A drone's end hub is a ribbed plastic tray, open at the top. Please close its ribs so that it stops twisting: each side arm brings in 182 N m.

All positions are from the aircraft's middle, x outward, mirrored in y, on one flat level.

- Hub bosses for 4.2 mm screws: (426, 25) (393, 24.5) (391, 60) (440, 60) (391, 121) (414, 121) (396, 162) (382.5, 174) (377, 145) (333, 179) (331, 166) (305, 166) (277, 171) (284, 131.5) (250, 131.5).
- M5 beam bolts: (230, 158.5) (280, 158.5).
- M5 bolts that hang the arms' keepers: (446, 27.5) (335.5, 206.7) (389.5, 196.2).
- Arm bolts with 9.5 mm heads below this level, to be removed from above: (407, 0) (355, 163).

Electronics inside x 372 and y ±120 must stay reachable. The hub's top ends near x 463 and y 228. Damp, 0 to 50 °C. 4,000 a year.

Open ribs twist easily; a skin fixed to all of them turns the cells into closed boxes. The skin works in shear, so a flat sheet does it, provided that it is fastened often. All 30 bosses are used.

I choose 3 mm 6061-T6, laser cut and anodised. At 4,000 a year the outline and 43 holes cost no tool, and the pattern can still change.

The plate is a broad U round the electronics. Its inner edges lie at x 383 and y ±124, clear of the electronics, and the two inner corners have a 30 mm radius, because the load turns there from the arms towards the beams. These rounds cover about 4 x 3 mm at each outer corner of the electronics' field, too little to keep a hand or a tool out.

Holes are 4.5 mm for the screws and 5.5 mm for the M5 bolts, whose heads bear straight on the metal. Three 12 mm holes let the arm bolts' heads pass, so an arm comes out with the plate in place.

The part in OpenSCAD (millimetres):

```openscad
// Hub plate.

$fn = 96;

BOTH = [1, -1];
M4_CLEAR = 4.5;
M5_CLEAR = 5.5;
WHEELBASE = 1950;
SIDE_HEADING = 79;
END_REACH = 467;  // from the fold to the motor
REAR_REACH = 593;
HUB_BOLT_XS = [230, 280];  // the M5 bolts through the beams
BEAM_BOLT_Y = 158.5;
KEEPER_X = -17;
KEEPER_BOLT_Y = 27.5;
LID_T = 3;
LID_ACCESS = 12;
LID_BAY_X = 383;
LID_BAY_Y = 124;
LID_BAY_R = 30;
LID_OUTLINE = [
    [461, 61, 4], [415.5, 148, 4], [401, 207, 4], [330, 225.5, 4], [253, 167, 4],
    [221.5, 167, 2], [221.5, 160, 4], [245, LID_BAY_Y, 2], [LID_BAY_X, LID_BAY_Y, LID_BAY_R]
];
LID_SCREWS = [
    for (s = BOTH)
        for (p = [[426, 25], [393, 24.5], [391, 60], [440, 60], [391, 121], [414, 121], [396, 162], [382.5, 174],
                  [377, 145], [333, 179], [331, 166], [305, 166], [277, 171], [284, 131.5], [250, 131.5]])
            [p[0], s * p[1]]
];
ROOT_NECK = 45;
ROOT_BOLT_X = -56;
eps = 0.1;

// Each socket: azimuth of its motor, course of its arm, reach
SOCKETS = [
    [0, 0, END_REACH],
    [60, SIDE_HEADING, REAR_REACH],
    [300, -SIDE_HEADING, REAR_REACH]
];

function heading(angle) = [cos(angle), sin(angle)];

// A point given along and across an arm's socket.
function in_socket(socket, x, y) =
    heading(socket[0]) * WHEELBASE / 2
    + heading(socket[1]) * (x - socket[2] - ROOT_NECK)
    + heading(socket[1] + 90) * y;

// The arc that rounds corner b, on the way from a to c.
function corner_arc(a, b, c) =
    let (
        r = b[2],
        from = atan2(b[1] - a[1], b[0] - a[0]),
        to = atan2(c[1] - b[1], c[0] - b[0]),
        turn = atan2(sin(to - from), cos(to - from)),
        side = sign(turn),
        start = [b[0], b[1]] - heading(from) * r * tan(abs(turn) / 2),
        centre = start + heading(from + 90) * side * r,
        steps = ceil(abs(turn) * $fn / 360)
    )
    [for (i = [0 : steps]) centre - heading(from + 90 + turn * i / steps) * side * r];

// A polygon through [x, y, radius] corners.
module rounded_polygon(corners) {
    n = len(corners);
    polygon([
        for (i = [0 : n - 1])
            each corner_arc(corners[(i + n - 1) % n], corners[i], corners[(i + 1) % n])
    ]);
}

module holes(d, spots) {
    for (p = spots)
        translate([p[0], p[1], -eps])
            cylinder(d = d, h = LID_T + 2 * eps);
}

bolts = [
    for (x = HUB_BOLT_XS, s = BOTH) [x, s * BEAM_BOLT_Y],
    for (socket = SOCKETS, s = BOTH) in_socket(socket, KEEPER_X, s * KEEPER_BOLT_Y)
];

difference() {
    linear_extrude(LID_T)
        rounded_polygon([
            for (i = [len(LID_OUTLINE) - 1 : -1 : 0])
                [LID_OUTLINE[i][0], -LID_OUTLINE[i][1], LID_OUTLINE[i][2]],
            each LID_OUTLINE
        ]);
    holes(M4_CLEAR, LID_SCREWS);
    holes(M5_CLEAR, bolts);
    holes(LID_ACCESS, [for (socket = SOCKETS) in_socket(socket, ROOT_BOLT_X, 0)]);
}
```
